Fingers must be kept off the upper terminals of a 400 V contactor while wires and screwdrivers still get in. Take the middle pole's axis and the front face of the terminal strips as datum. M4 clamp screws with 8 mm heads stand at 0 and ±14 mm, 26 mm up; an M3.5 one with a 7 mm head at +26.8, 21 mm up. Heads must stop 9 and 6.8 mm above the strips, before the threads run out. The M4 bays are about 12 mm wide, open at the top, and take a 3.9 mm ferrule on each side of the screw; the M3.5 one is about 10 mm wide. Arc gas leaves the wall 16.8 mm up, in 4.6 mm wide vents, and a flue at least 6.4 mm wide, from 17 to 20.4 mm up, runs on back to each main strip. The housing's front lies 22.3 mm above the strips, the fins between bays 15.5 mm. The housing is 56 mm wide, its middle 5.8 mm to the right of the datum, at +5.8 mm. Its front rounds off by a 6.3 mm radius to 30.6 mm up, and notches 1.7 mm wide and deep cross the walls between the M4 bays 21.1 mm up. Beads 38.9 mm apart, reaching 23.2 mm up, have rear faces at 13.5 mm. A cover ends 20.2 mm up, and a driver must reach an M4 panel screw at +25.8, 32 mm up.

One clip-on moulding does all of this, in unfilled PA6 V0 because its two barbed legs have to bend under the beads. The shell is 1.7 mm thick and rounded over the housing's shoulder.

A tube leads the screwdriver to each terminal. Its 6.8 mm bore narrows to 6.2 mm over the last 1.2 mm, so the blade passes but the screw's head meets the end and stays in its thread. At each main wire entry an apron comes down to 4.5 mm above the strip, and a tongue 3.8 mm wide goes on past the strip. That leaves two ways a little over 4 mm wide, enough for the ferrules and far too narrow for a 12 mm finger.

Behind each main screw a baffle 5.8 mm wide hangs to 0.2 mm above the strip, across the path of the arc gas. Two small keys locate the guard on the housing, and a trough 7.6 mm wide clears the panel screw's driver.

The model, in FreeCAD:

```python
"""Upper guard.

x counts to the right from the housing's middle, which is 5.8 mm to the right of the middle pole's axis.
y counts up from that axis. z counts toward the operator from the mounting face, 67.5 mm behind the strips' front face.
What runs down through a span z runs toward the mounting face.
"""

import math

import FreeCAD as App
import Part
from FreeCAD import Vector

WIDTH = 56
THIN = 1.2
DRAFT = 0.5
TAPER = math.tan(math.radians(DRAFT))
PLAY = 0.2
EDGE_R = 0.8
BLEND = 0.3
SNUG = 0.1
SIDE = WIDTH / 2
AXIS_X, PITCH, AUX_X = -5.8, 14, 21  # middle pole's axis, pitch of the main poles, axis of the M3.5 terminal
MAIN_XS = [AXIS_X + i * PITCH for i in (-1, 0, 1)]
BOTH = (1, -1)
FIN_Z = 83
TOP_Z = 89.8
FACE_Z = 91.5
STRIP_Z = 67.5
M4_STOP, M35_STOP = 9, 6.8
MAIN_BAY, MAIN_SCREW_Y = 12.7, 26
AUX_BAY, AUX_SCREW_Y = 10.3, 21
POLES = [(x, MAIN_SCREW_Y, M4_STOP) for x in MAIN_XS] + [(AUX_X, AUX_SCREW_Y, M35_STOP)]
ACCESS_D = 6.2
BEAD_X, BEAD_Z, BEAD_Y, BARB, LEG_T = 19.45, 81, 23.2, 0.5, 1.4  # snaps of cover and guards
CATCH_Z, KEY, KEY_Y = BEAD_Z - PLAY, 1.5, 21.1
FACE_X, COVER_Y, GUARD_Y, GUARD_R, SKIRT_Z, SEAM = 27.6, 20.2, 32.3, 8, 76, 0.15
HOLE_D, TUBE_D, SCALLOP_D, SCALLOP_Y = 6.8, 8.3, 7.6, 31.5
BAFFLE_Y, APRON_Y, APRON_Z, TONGUE_W, TONGUE_Z = (19.1, 20.3), (30.7, 32.2), 72, 3.8, 65
WEB_T = 3


def span(size, middle=0):
    return middle - size / 2, middle + size / 2


def block(x, y, z):
    """A rectangular block that runs down through the span z, narrowing by the draft as it goes."""
    a, b, h = (x[1] - x[0]) / 2, (y[1] - y[0]) / 2, z[0] - z[1]
    t = h * TAPER
    wedge = Part.makeWedge(-a, 0, -b, t - b, t - a, a, h, b, b - t, a - t)
    wedge.Placement = App.Placement(Vector(sum(x) / 2, sum(y) / 2, z[0]), App.Rotation(Vector(1, 0, 0), -90))
    return wedge


def boss(x, y, d, z, seam=90):
    """A round boss that runs down through the span z, narrowing by the draft as it goes.

    seam is the direction of the cone's seam, in degrees from +x."""
    h = z[0] - z[1]
    cone = Part.makeCone(d / 2, d / 2 - h * TAPER, h)
    turn = App.Rotation(Vector(0, 0, 1), seam) * App.Rotation(Vector(1, 0, 0), 180)
    cone.Placement = App.Placement(Vector(x, y, z[0]), turn)
    return cone


def guard_section(half, inset=0, back=0, foot=STRIP_Z):
    """The rounded front of the contactor, seen from the side, extruded by half to each side."""
    r = GUARD_R - inset
    y, z = GUARD_Y - GUARD_R, FACE_Z - GUARD_R
    k = r * math.sqrt(0.5)
    top, front = Vector(-half, y, z + r), Vector(-half, y + r, z)
    arc = Part.Arc(top, Vector(-half, y + k, z + k), front).toShape()
    lines = Part.makePolygon([front, Vector(-half, y + r, foot), Vector(-half, back, foot),
                              Vector(-half, back, z + r), top])
    return Part.Face(Part.Wire([arc] + lines.Edges)).extrude(Vector(2 * half, 0, 0))


def snap_legs(y):
    """A pair of barbed legs over the span y"""
    outer, foot = BEAD_X - 0.1, CATCH_Z - 2
    depth = y[1] - y[0]
    points = [(outer - LEG_T - 0.1, TOP_Z), (outer - LEG_T, foot), (outer - PLAY, foot),
              (outer + BARB + 0.1, CATCH_Z - 0.4), (outer + BARB + 0.1, CATCH_Z), (outer, CATCH_Z), (outer, TOP_Z)]
    outline = Part.makePolygon([Vector(px, -depth / 2, pz) for px, pz in points + points[:1]])
    leg = Part.Face(outline).extrude(Vector(0, depth, 0))
    legs = leg.fuse(leg.mirror(Vector(0, 0, 0), Vector(1, 0, 0)))
    legs = legs.common(block(span(WIDTH), span(depth), (TOP_Z, foot)))
    return legs.translated(Vector(AXIS_X, sum(y) / 2, 0))


skin, edge = FACE_Z - TOP_Z, COVER_Y + SEAM

# the sides lean by the draft and are FACE_X from the middle at TOP_Z
low_z, high_z = FIN_Z - 1, FACE_Z + 1
low_x, high_x = [FACE_X + (TOP_Z - z) * TAPER for z in (low_z, high_z)]
sides = Part.Face(Part.makePolygon([Vector(-low_x, 0, low_z), Vector(low_x, 0, low_z), Vector(high_x, 0, high_z),
                                    Vector(-high_x, 0, high_z), Vector(-low_x, 0, low_z)]))
guard = guard_section(SIDE, 0, edge, FIN_Z + SEAM).common(sides.extrude(Vector(0, 2 * GUARD_Y, 0)))
guard = guard.makeChamfer(EDGE_R, [e for e in guard.Edges
                                   if e.CenterOfMass.z > FACE_Z - 0.001 and abs(e.CenterOfMass.x) > SIDE / 2])
guard = guard.cut(guard_section(SIDE, skin))

# skirts between the fins, screwdriver tubes, and the trough over the panel screw
skirts = []
for x in MAIN_XS:
    skirts.append(block(span(MAIN_BAY - 4 * PLAY, x), (GUARD_Y - skin, GUARD_Y), (FIN_Z + SEAM, SKIRT_Z)))
    # apron and tongue leave two wire ways that no finger enters; the baffle keeps arc gas off the terminal
    skirts.append(block(span(MAIN_BAY - 5 * PLAY, x), APRON_Y, (SKIRT_Z, APRON_Z)))
    skirts.append(block(span(TONGUE_W, x), APRON_Y, (SKIRT_Z, TONGUE_Z)))
    skirts.append(block(span(HOLE_D - 1, x), (BAFFLE_Y[0] - SNUG, BAFFLE_Y[1] + SNUG), (TOP_Z, STRIP_Z + PLAY)))
guard = guard.multiFuse(skirts).removeSplitter()

tubes = []
for x in MAIN_XS:
    tubes.append(boss(x, MAIN_SCREW_Y, TUBE_D, (TOP_Z + PLAY, STRIP_Z + M4_STOP)))
    tubes.append(block(span(HOLE_D - 1, x), (MAIN_SCREW_Y, GUARD_Y - 1), (TOP_Z, STRIP_Z + M4_STOP)))
    tubes.append(block(span(WEB_T, x), (BAFFLE_Y[0], MAIN_SCREW_Y), (TOP_Z, STRIP_Z + M4_STOP)))
tubes.append(boss(AUX_X, AUX_SCREW_Y, TUBE_D, (TOP_Z, STRIP_Z + M35_STOP)))
tubes.append(boss(AUX_X, SCALLOP_Y, AUX_BAY - 4 * PLAY, (TOP_Z + PLAY, SKIRT_Z)))
tubes = tubes[0].multiFuse(tubes[1:]).common(guard_section(FACE_X, 2 * PLAY))
guard = guard.fuse(tubes).removeSplitter()

guard = guard.cut(boss(AUX_X, SCALLOP_Y, SCALLOP_D, (FACE_Z, SKIRT_Z)))
for x, screw_y, screw_stop in POLES:
    stop = STRIP_Z + screw_stop
    seam = 270 if x == AUX_X else 180  # the auxiliary hole is open toward the cover
    guard = guard.cut(boss(x, screw_y, HOLE_D, (FACE_Z + 1, stop + THIN), seam))
    guard = guard.cut(boss(x, screw_y, ACCESS_D, (stop + THIN, stop)))  # the narrow end keeps the screw in its thread
guard = guard.makeChamfer(BLEND, [e for e in guard.Edges
                                  if isinstance(e.Curve, Part.Circle) and e.CenterOfMass.z > FACE_Z - 0.001])

fittings = [snap_legs((edge, BEAD_Y - 0.4))]
for s in BOTH:
    fittings.append(block(span(2 * KEY, AXIS_X + s * PITCH / 2), span(KEY, KEY_Y), (TOP_Z, TOP_Z - KEY)))
guard = guard.multiFuse(fittings).removeSplitter()

result = guard
Part.show(result)
```
